On the face of a turning disc, 284 mm across, a carriage slides along a 10 mm rod and a 12 x 10 mm bar, and a support is needed at each end to hold both; that is 400 a year. From the disc's face, the rod's axis is 29 mm up and the bar's underside 44.5 mm up, both on the disc's diameter and both 278 mm long overall. The rod's bearing reaches 128.5 mm from the disc's centre, the carriage passes 16.5 mm above the disc, and the worst load on one support is 370 N sideways, 85 mm above the disc, or 440 N straight down.

Rod and bar must stay parallel, so one block holds both, and its height is machined in one setting with the rod's bore. I mill it from 6061, which keeps the turning mass low.

The bearing's reach leaves the upright 10 mm of length, from 129 to 139 mm off centre, flush with the ends of rod and bar. There is no room for screws under that, so a foot runs 30 mm inward beneath the carriage. It is 8 mm thick with two countersunk M5 screws, and the carriage clears it by 8.5 mm.

Sideways load bends the upright just above the foot: 370 N x 77 mm on a section 10 x 20 mm is 43 MPa, far below what 6061-T6 bears. The top tapers from 20 mm to the bar's 10 mm.

The rod's hole is reamed right through, so screws and washers at the rod's ends can hold it. An M5 thread in the top takes the bar's screw.

The part in FreeCAD (millimetres):

```python
"""End block. x is the height, and the disc's face lies at x = -7; y points outward from the upright's inner face, 129 mm off the disc's centre."""

import FreeCAD as App
import Part
from FreeCAD import Vector

X, Y = Vector(1, 0, 0), Vector(0, 1, 0)
LEAD = 0.3
DISC_X = -7
SLIDE_HALF, BLOCK_T, BLOCK_H, BLOCK_FOOT_L, BLOCK_FOOT_T, BLOCK_NOSE = 139, 10, 20, 30, 8, 8
BLOCK_SCREW_Y = (106, 119)
ROD_X = 22
ROD_BORE = 10
BAR_X = 43.5
BAR_W = 12
BAR_H = 10


def drilled(at, way, d, depth, mouth):
    hole = Part.makeCylinder(d / 2, depth, Vector(*at), way)
    return hole.fuse(Part.makeCone(mouth / 2, d / 4, mouth / 2 - d / 4, Vector(*at), way))


def reamed(at, way, d, depth):
    return drilled(at, way, d, depth, d + 2 * LEAD)


def tapped(at, way, d, depth):
    return drilled(at, way, d, depth, d + LEAD)


BLOCK_NOSE_X = BAR_X - BAR_W / 2
BLOCK_FOOT_X, BLOCK_Y = DISC_X + BLOCK_FOOT_T, SLIDE_HALF - BLOCK_T
BLOCK_SIDE = [(DISC_X, -BLOCK_H / 2), (BLOCK_NOSE_X - BLOCK_NOSE, -BLOCK_H / 2), (BLOCK_NOSE_X, -BAR_H / 2), (BLOCK_NOSE_X, BAR_H / 2), (BLOCK_NOSE_X - BLOCK_NOSE, BLOCK_H / 2), (DISC_X, BLOCK_H / 2)]
BLOCK_ROD_HOLE = reamed((ROD_X, BLOCK_T, 0), -Y, ROD_BORE, BLOCK_T)
BLOCK_HOLES = [*(drilled((BLOCK_FOOT_X, y - BLOCK_Y, 0), -X, 5.5, BLOCK_FOOT_T, mouth=11.2) for y in BLOCK_SCREW_Y), tapped((BLOCK_NOSE_X, BLOCK_T / 2, 0), -X, 5, BLOCK_NOSE_X - ROD_X - ROD_BORE / 2 + 1)]

side = Part.makePolygon([Vector(x, 0, z) for x, z in BLOCK_SIDE + BLOCK_SIDE[:1]])
block = Part.Face(side).extrude(Y * BLOCK_T)
foot = Part.makeBox(BLOCK_FOOT_T, BLOCK_FOOT_L, BLOCK_H, Vector(DISC_X, -BLOCK_FOOT_L, -BLOCK_H / 2))
block = block.fuse(foot).removeSplitter()
for hole in [BLOCK_ROD_HOLE, *BLOCK_HOLES]:
    block = block.cut(hole)

result = block.removeSplitter()
Part.show(result)
```
